The intake of our bottle-top dispenser is made of two telescoping tubes. We need the piece that joins them: fixed on the lower tube, sliding on the upper one.

The lower tube is 9.6 mm outside, 8.0 mm inside and 166 mm long; your part goes over its upper end. The upper tube is 7.6 mm outside and hangs 170 mm below the intake valve. Both share one axis, and another tube leaves 8 mm of radius free round it. Keep what stands above the lower tube under 25 mm, so that the closed intake still suits a bottle 200 mm deep.

The joint is often above the liquid, and must then let no air in while the pump sucks. It must hold any length that the user sets, yet slide by hand at about 20 N without coming off the lower tube. It touches acids, ethanol and bleach, and is steamed at 121 °C. 20,000 are needed each year.

If this joint leaked above the liquid, the pump would draw air and the dose would be short. Rubber is ruled out by the range of reagents, so the part itself has to be springy. PFA resists them all, bears the steam, and can be moulded on one core, from which the shallow barb strips off.

The lower tube enters a socket 10 mm deep, up to a step; the socket's inner half narrows from 0.08 mm tight to 0.18 mm at the step. A barb inside bites about 0.2 mm into the tube all round. It is gentle on the side where the tube enters and steep on the other, so pushing on is easier than pulling off.

Above the step the wall thins to about 0.9 mm and ends in a narrow lip of 7.4 mm bore. This stretches 0.2 mm over the upper tube, which both seals and grips. Only the lip touches, which limits the sliding force; the 20 N has to be tested.

The lip end adds 4 mm to the closed length. At 6.1 mm of radius, the part clears its neighbour by 1.9 mm.

The part in build123d (millimetres):

```python
"""Tube gland. A barb holds it on the lower intake tube; its thin end seals and grips on the upper one."""

from build123d import *

TIGHT = 0.08  # fits that a bead, pocket or clamp also holds, on the diameter
SNUG = 0.2
DIP_D = 7.6
DIP_WALL = 0.8
DIP_L = 170
GLAND_SOCKET = 10
GLAND_LIP = 4
LOWER_TUBE = (DIP_D + 0.4 + 2 * DIP_WALL, DIP_WALL, DIP_L - GLAND_LIP, 30)


def outline(points, on=Plane.XY):
    """A face through (x, y) or (x, y, corner radius) points."""
    clockwise = sum((b[0] - a[0]) * (b[1] + a[1]) for a, b in zip(points, (*points[1:], points[0]))) > 0
    with BuildSketch(on) as sketch:
        Polygon(*[p[:2] for p in points[::-1 if clockwise else 1]], align=None)
        for x, y, *radius in points:
            if radius:
                fillet(sketch.vertices().sort_by_distance((x, y, 0))[0], *radius)
    return sketch.sketch


def spin(*points, on=Plane.XZ, mode=Mode.ADD):
    """Revolves an outline of (radius, height) points."""
    return revolve(outline(points, on), Axis(on.origin, on.y_dir), mode=mode)


socket, grip, top = (LOWER_TUBE[0] - TIGHT) / 2, (DIP_D - SNUG) / 2, GLAND_SOCKET + GLAND_LIP
with BuildPart() as part:
    spin((socket + 0.4, 0), (socket + 1.3, 0), (socket + 1.1, GLAND_SOCKET + 0.5), (grip + 1.25, GLAND_SOCKET + 1.5), (grip + 1.05, top), (grip, top), (grip + 0.2, top - 0.6),
         (grip + 0.4, GLAND_SOCKET), (socket - 0.05, GLAND_SOCKET), (socket, 4.5), (socket - 0.15, 4.2), (socket + 0.02, 3), (socket + 0.05, 0.8))

result = part.part
```
